Upper half of a network plug's housing; 200,000 a year.
- Datum (mm): x from the tip, y from centre, z from the inserted body's underside.
- Cage: roof tab stops it at x 4.2, in a recess at least 10.6 wide and 1.2 deep; side flaps catch it at x 33.8. Body 18.35 wide, top z 8.5 to x 52.4, then 11.9 at most.
- Base: seam z 6.5, then 5.15 behind x 30.5; two hooks, 1.1 wide, at y ±6.1, reach x 3.1, undersides near z 5.7.
- Card top z 3.25 to 3.35.
- Cable ring, 7.5 across flats, x 60.5 to 66.5, axis z 5.15; pull 63 N.
- Cable 6 across; its boot has a flange 9.6 across, x 68.1 to 69.9, then a neck 7.9 across, out at the rear.
- Latch ears 0.4 thick, x 56 to 66, top z 9.4, outer face y ±9.05, slide back 2, then stop; 15 N each.
- Latch arms run ahead of the ears, top z 6.35, and slide with them: outer face y ±9.05, but y ±7.5 to 7.9 from x 34.5 to 38.5, with wings up to z 7.15 as far as x 37.6. Tails, top z 8, run from the ears out at the rear.
- M1.6 × 10 screws, heads 3.2 × 1.3, at x 62, y ±6.9.
- Seam: no radio leak.

Ledges, ribs, lips and recesses on one thin lid suit die-cast zinc, nickel plated to conduct.

- **Nose:** the stop recess is 16.8 wide and 1.3 deep. Two windows behind the tip leave ledges 0.6 thick for the base's hooks, so no screw is needed beside the card.
- **Card:** two ribs end at z 3.35. A card of normal thickness has 0.1 of play, and the thickest one still lets the housing shut.
- **Seam:** lips 0.8 deep overlap it inside from x 34 to 58. A tooth on each side fixes the cover lengthwise.
- **Latch:** the ear recesses run from x 56 to 68, which ends the 2 mm stroke both ways. On a flat of about 0.8 × 0.4, 15 N is 47 MPa.
- **Cable:** a 1.4 wall behind the ring takes the pull.
- **Screws:** seats at z 10.2 sink the heads 0.3 below the top at z 11.8. The counterbores open to the sides, since the screws sit close to the edge.

The part in CadQuery (millimetres):

```python
"""Cover."""

import math
import cadquery as cq

HALF, HEIGHT, BLOCK = 18.35 / 2, 8.5, 52.4
STOP = 4.2  # face that meets the tab in the cage's roof
SHOULDER = STOP + 29.6  # faces that the cage's flaps catch
MOUTH = STOP + 3.2  # floor and sides end before the host's connector
CARD_Z = 2.25
CARD_T = 1
LENGTH, BOTTOM, TOP, SLOPE, EDGE = 71.5, -1.5, 11.8, 1, 0.3
AXIS = (BOTTOM + TOP) / 2  # the cable's height, and the seam behind the latch
SIDE_DRAFT = 0.6
DRAFT = 2
BLEND, SHARP_R, LEAD_IN = 0.4, 0.2, 0.5
SIDE_LEAD = (1, 0.15)
RECESS_HALF, RECESS_Z, KEY_Y, KEY_END = 8.4, 7.2, 6.9, 20.5  # QSFP stop recess and key groove
NOSE_TAPER, NOSE_Z, NOSE_HALF = 3, 7.6, 8.8
WINDOW_X, WINDOW_Y = 2.5, (5.35, 6.85)
LIP_Z = 5.1
LIP_END = 4
HOOK_Z = 5.7
HOOK_PLAY = 0.2
SHELF_HALF = 7.2
YOKE_END = 9.4
RAIL_Z, SEAM_Z, WAIST = 2, 6.5, 8.5  # side channels: lower edge, upper edge, floor
SLOT_X = 30.5
POCKET_END = 46.5
POCKET_Y = 7.45
LEAD_OUT = (1, 0.35)  # long, deep: a flap that is lifted nearly flush rides over the shoulder
SCREW_X = 62
SCREW_Y = 6.9
CLEAR_D = 1.8
SEAT_Z = 10.2
COUNTERBORE = 4.5
CARD_ROOM = 8.45
PAIR_ROOM, PAIR_ROOM_END, RING_ROOM, SADDLE, WALL, BLOCK_WALL = 6.6, 59, 5, 63.5, 0.9, 1.3
CARD_RIB = (11, 25)
SEAM_LIP = (34, 58)
TOOTH_X = (48, 51)
LIP_W = 0.8
LIP_H = 0.8
CARD_PLAY = 0.1  # over the card, so that the thickest one lets the shells shut
PLAY, FIT = 0.05, 0.15  # clearances: at what is soft or only seated; a side, between stiff pieces
PINCH = 0.04  # by which the shut shells press on hooks and ring
STRIP = 0.4
STROKE = 2
DIP_Y = POCKET_Y + PLAY + STRIP / 2
TAIL_END = 78
WING_H = 0.8
EAR_X, EAR_Z, TAIL_Z = (56, 66), 9.4, (4, 8)  # the ear ends the stroke both ways
CABLE_D = 6
RING_X = 60.5
RING_L = 6
RING_AF = 7.5
FLANGE_X, FLANGE_D, NECK_D = (68.1, 69.9), 9.6, 7.9
NOTCH_Y = 7.1
SIDES = (1, -1)
LEAN, OUTSIDE = math.tan(math.radians(SIDE_DRAFT)), 2 * HALF
ARM_Z = (RAIL_Z + FIT, SEAM_Z - FIT)
WING_Z, GROOVE_Y = (ARM_Z[0] - WING_H, ARM_Z[1] + WING_H), DIP_Y + STRIP / 2 + FIT + PLAY


def across(outline):
    """A side outline (x, z), drawn out across the plug."""
    return cq.Workplane("XZ", origin=(0, OUTSIDE, 0)).polyline(outline).close().extrude(2 * OUTSIDE)


def bar(x0, half, z0, z1, widest):
    """A bar from x0 rearward, whose sides lean in from the height where the die parts."""
    side = [(half - abs(z - widest) * LEAN, z) for z in (z0, widest, z1)]
    return (
        cq.Workplane("YZ", origin=(x0, 0, 0))
        .polyline(side + [(-y, z) for y, z in side[::-1]])
        .close()
        .extrude(TAIL_END - x0)
        .edges("|X")
        .edges("<Z or >Z")
        .fillet(EDGE)
    )


def drafted(x0, x1, y0, y1, z0, z1, r=0.5, draft=DRAFT):
    """A pocket or rib: its outline lies at z0, and it narrows toward z1."""
    outline = cq.Sketch().rect(x1 - x0, abs(y1 - y0)).vertices().fillet(r)
    plane = cq.Plane(origin=((x0 + x1) / 2, (y0 + y1) / 2, z0), xDir=(1, 0, 0), normal=(0, 0, z1 - z0))
    return cq.Workplane(plane).placeSketch(outline).extrude(abs(z1 - z0), taper=draft)


def room(x0, x1, half, z0, z1):
    return drafted(x0, x1, -half, half, z0, z1, 2 * BLEND).faces(">Z").edges().fillet(BLEND)


def rear(z, widest):
    return LENGTH - abs(z - widest) * LEAN, z


def side_ramps(x, lead, z0, z1, way=1):
    """Wedges to take off both sides of an edge at x. They run out rearward, or forward if way is -1."""
    long, deep = lead
    ramps = cq.Workplane("XY", origin=(0, 0, z0))
    for s in SIDES:
        ramps = ramps.polyline([
            (x + 2 * way * long, s * (HALF + deep)),
            (x - way * long, s * (HALF - 2 * deep)),
            (x - way * long, s * OUTSIDE),
        ]).close()
    return ramps.extrude(z1 - z0)


def shell_blank(side, widest):
    """Body and rear block, cut to one shell's side view, with the shoulders' lead-outs and the seats of ring and boot."""
    # saddle: it springs the ring between two flats, which earths the braid; the flanks are clear
    saddle = (
        cq.Workplane("YZ", origin=(RING_X, 0, AXIS))
        .polygon(6, (RING_AF + 2 * FIT) / math.cos(math.pi / 6))
        .extrude(RING_L + PLAY)
        .intersect(
            cq.Workplane("YZ", origin=(RING_X, 0, AXIS))
            .rect(OUTSIDE, RING_AF - 2 * PINCH)
            .extrude(RING_L + PLAY)
        )
        .edges("|X")
        .edges("<Z or >Z")
        .fillet(2 * BLEND)
    )
    # jacket's bore and the boot's groove
    jacket, flange, neck = CABLE_D / 2 + 2 * PLAY, FLANGE_D / 2 + 2 * PLAY, NECK_D / 2
    bore = (
        cq.Workplane("XY", origin=(0, 0, AXIS))
        .polyline([
            (RING_X, 0), (TAIL_END, 0), (TAIL_END, neck), (FLANGE_X[1] + 3 * PLAY, neck), (FLANGE_X[1] + PLAY, flange),
            (FLANGE_X[0] - PLAY, flange), (FLANGE_X[0] - 4 * PLAY, jacket), (RING_X, jacket),
        ])
        .close()
        .revolve(360, (0, 0, 0), (1, 0, 0))
    )
    return (
        bar(0, HALF, 0, HEIGHT, widest)
        .union(bar(BLOCK, HALF, BOTTOM, TOP, widest))
        .intersect(side)
        .cut(side_ramps(SHOULDER, LEAD_OUT, RAIL_Z, SEAM_Z, -1))
        .cut(saddle)
        .cut(bore)
    )


def cover_channels():
    """Room for the slider's arms, ears and tails in the cover's sides."""
    ear, tail, stop = EAR_Z + FIT, TAIL_Z[1] + FIT, EAR_X[1] + STROKE
    return across([
        (SHOULDER, RAIL_Z), (TAIL_END, RAIL_Z), (TAIL_END, tail), (stop, tail), (stop, ear), (EAR_X[0], ear),
        (EAR_X[0], SEAM_Z), (SHOULDER, SEAM_Z),
    ]).cut(bar(0, WAIST, 0, TOP, ear))


def latch_pocket(s, x0, x1, z, y=OUTSIDE):
    return drafted(x0, x1, s * POCKET_Y, s * y, AXIS, z, SHARP_R, SIDE_DRAFT)


def hook_window(s):
    return drafted(WINDOW_X, STOP, s * WINDOW_Y[0], s * WINDOW_Y[1], HEIGHT, HOOK_Z, SHARP_R)


step, cheek, brow = SLOT_X + FIT + PLAY, MOUTH - FIT, (BLOCK + SLOPE, TOP)
outline = [(0, LIP_Z + LEAD_IN), (LEAD_IN, LIP_Z), (cheek, LIP_Z), (cheek, SEAM_Z), (step, SEAM_Z), (step, AXIS), rear(AXIS, SEAM_Z), rear(SEAM_Z, SEAM_Z),
           rear(TOP, SEAM_Z), brow, (BLOCK, HEIGHT), (NOSE_TAPER, HEIGHT), (0, NOSE_Z)]
inside, rib_z = PAIR_ROOM - LIP_W - PLAY, CARD_Z + CARD_T + CARD_PLAY

side = across(outline).edges(cq.selectors.NearestToPointSelector((brow[0], 0, brow[1]))).fillet(BLEND)
cover = shell_blank(side, SEAM_Z).cut(cover_channels())

# Nose: tapered sides that run flush up to the base, stop recess, key groove, windows for the base's hooks
cover = (
    cover.cut(side_ramps(0, (NOSE_TAPER, HALF - NOSE_HALF), 0, HEIGHT))
    .cut(side_ramps(cheek, SIDE_LEAD, 0, SEAM_Z, -1))
    .cut(drafted(-1, STOP, -RECESS_HALF, RECESS_HALF, HEIGHT, RECESS_Z))
    .cut(drafted(-1, KEY_END, KEY_Y, RECESS_HALF, HEIGHT, RECESS_Z))
)
for s in SIDES:
    cover = cover.cut(hook_window(s))

# Rooms
cover = (
    cover.cut(drafted(LIP_END, YOKE_END, -SHELF_HALF - HOOK_PLAY, SHELF_HALF + HOOK_PLAY, LIP_Z, SEAM_Z, SHARP_R))
    .cut(room(MOUTH, PAIR_ROOM_END, inside, AXIS, HEIGHT - WALL))
    .cut(room(BLOCK + SLOPE + BLOCK_WALL, PAIR_ROOM_END, inside, AXIS, TOP - BLOCK_WALL))
    .cut(room(BLOCK + SLOPE + 2 * BLOCK_WALL, SADDLE, RING_ROOM, AXIS, SEAT_Z - WALL))
)

for s in SIDES:
    cover = (
        cover.cut(latch_pocket(s, SHOULDER, POCKET_END, SEAM_Z))
        .cut(latch_pocket(s, SHOULDER, POCKET_END, WING_Z[1] + FIT, GROOVE_Y))
        # Rib and lip overlap the seam and place the cover sideways, the tooth lengthwise; the rib keeps the card on its ledge
        .union(drafted(*CARD_RIB, s * NOTCH_Y, s * (CARD_ROOM - PLAY), SEAM_Z, rib_z, EDGE))
        .union(drafted(*SEAM_LIP, s * inside, s * (inside + LIP_W), AXIS, AXIS - LIP_H, EDGE))
        .union(drafted(*TOOTH_X, s * inside, s * (WAIST - FIT), AXIS, AXIS - LIP_H, EDGE))
        .cut(drafted(SCREW_X - COUNTERBORE / 2, SCREW_X + COUNTERBORE / 2, s * (SCREW_Y - COUNTERBORE / 2), s * OUTSIDE,
                     TOP, SEAT_Z, COUNTERBORE / 2 - PLAY))
    )

screws = cq.Workplane("XY").pushPoints([(SCREW_X, s * SCREW_Y) for s in SIDES]).circle(CLEAR_D / 2).extrude(TOP)
result = cover.cut(screws)
```
